Inside a rover's clear dome, a camera pans and tilts. Its motors and loose wires need a cover that turns with them.

Heights are from the tilt axis, radii from the pan axis.
- The platform that carries the cover is a disc of 38.3 mm radius, from -60 to -57.5 mm. Two tabs on it, front and back, take 2.2 mm screws pointing inward at -54 mm.
- A fixed surface lies at -61 mm, and a fixed opening of 42.5 mm radius surrounds the foot.
- The tilting camera cradle sweeps a ball of 37.2 mm radius round the crossing of both axes.
- The lens barrel is 17.8 mm across. It looks from 20° below level to straight up.
- The dome's inside has a radius of 53 mm.

The cover must be light, as a small friction drive turns it. It stays dry. Make 25 a year.

The cradle sweeps a ball and the platform is a disc, so the cover is an upright cylinder with a hemispherical top, centred on the tilt axis. An inside radius of 38.5 mm clears the cradle by 1.3 mm and slips over the platform with 0.2 mm to spare. With a 1.5 mm wall the outside is 40 mm, which leaves 2.5 mm to the fixed opening and 13 mm to the dome.

The lens needs a slot from front to crown. It is 23 mm wide, 2.6 mm more than the barrel on each side. It starts 25 mm below the tilt axis, where the barrel's lower edge comes to about -21 mm at full dip. It ends 12 mm behind the pan axis, as the barrel reaches back 9 mm when it looks straight up.

A panel round the slot is sunk by 0.6 mm. Two 2.5 mm holes near the foot take the screws. Sintered PA12 makes the thin shell in one piece without a mould; it is then painted gloss black.

The model, in build123d:

```python
"""Turret. Here z = 0 lies on the pan axis, 116 mm below the tilt axis; x points forward."""

from build123d import *

COVER_WALL = 1.5
CLEAR = {2: 2.4, 2.2: 2.5, 2.9: 3.3, 3: 3.4, 3.5: 3.9, 4: 4.5, 5: 5.5, 6: 6.6}
TURRET_R = 40
TILT_Z = 116
TURRET_SLOT = 23
PLATFORM_Z = 56
ADD, CUT = Mode.ADD, Mode.SUBTRACT
X, Y, Z = Vector(1, 0, 0), Vector(0, 1, 0), Vector(0, 0, 1)
WAY = {"x": X, "y": Y, "z": Z}


def across(axis, at):
    """The sketch plane square to an axis: (x, y) for z, (x, z) for y, (y, z) for x."""
    return {"z": Plane.XY.offset(at), "y": Plane.XZ.offset(-at), "x": Plane.YZ.offset(at)}[axis]


def slab(u, v, start, end, r=0, axis="z", mode=ADD, at=((0, 0),)):
    """Pads or pockets between the limits u and v, with corner radius r."""
    with BuildSketch(across(axis, start)) as sketch:
        with Locations(*[(a + sum(u) / 2, b + sum(v) / 2) for a, b in at]):
            size = abs(u[1] - u[0]), abs(v[1] - v[0])
            RectangleRounded(*size, r) if r else Rectangle(*size)
    extrude(sketch.sketch, end - start, dir=WAY[axis], mode=mode)


def both(half):
    return -half, half


def repeat(solid, angles, mode=ADD):
    """A circular pattern about z."""
    add([solid.rotate(Axis.Z, a) for a in angles], mode=mode)


def every(count, start=0):
    return [start + 360 * k / count for k in range(count)]


def radial(d, r0, r1, z, angles, mode=ADD):
    """Pins or holes that point at the z axis."""
    repeat(Solid.make_cylinder(d / 2, r1 - r0, Plane((r0, 0, z), z_dir=X)), angles, mode)


def capsule(r, low, centre, mode=ADD):
    """An upright cylinder with a round top."""
    with BuildSketch(Plane.XZ) as sketch:
        with BuildLine():
            Polyline((0, centre + r), (0, low), (r, low), (r, centre))
            CenterArc((0, centre), r, 0, 90)
        make_face()
    repeat(revolve(sketch.sketch, Axis.Z, mode=Mode.PRIVATE), [180], mode)


with BuildPart() as panel:  # the sunk panel round the slot
    capsule(TURRET_R + 1, PLATFORM_Z, TILT_Z)
    capsule(TURRET_R - 0.6, PLATFORM_Z, TILT_Z, CUT)
    slab(both(21), (TILT_Z - 42, TILT_Z + 70), -21, 50, 16, "x", Mode.INTERSECT)
with BuildPart() as turret:
    capsule(TURRET_R, PLATFORM_Z, TILT_Z)
    capsule(TURRET_R - COVER_WALL, PLATFORM_Z, TILT_Z, CUT)
    add(panel.part, mode=CUT)
    slab(both(TURRET_SLOT / 2), (TILT_Z - 25, TILT_Z + 70), -12, 50, 9, "x", CUT)
    radial(CLEAR[2.2], TURRET_R - 3, TURRET_R + 1, PLATFORM_Z + 6, every(2), CUT)

result = turret.part
```
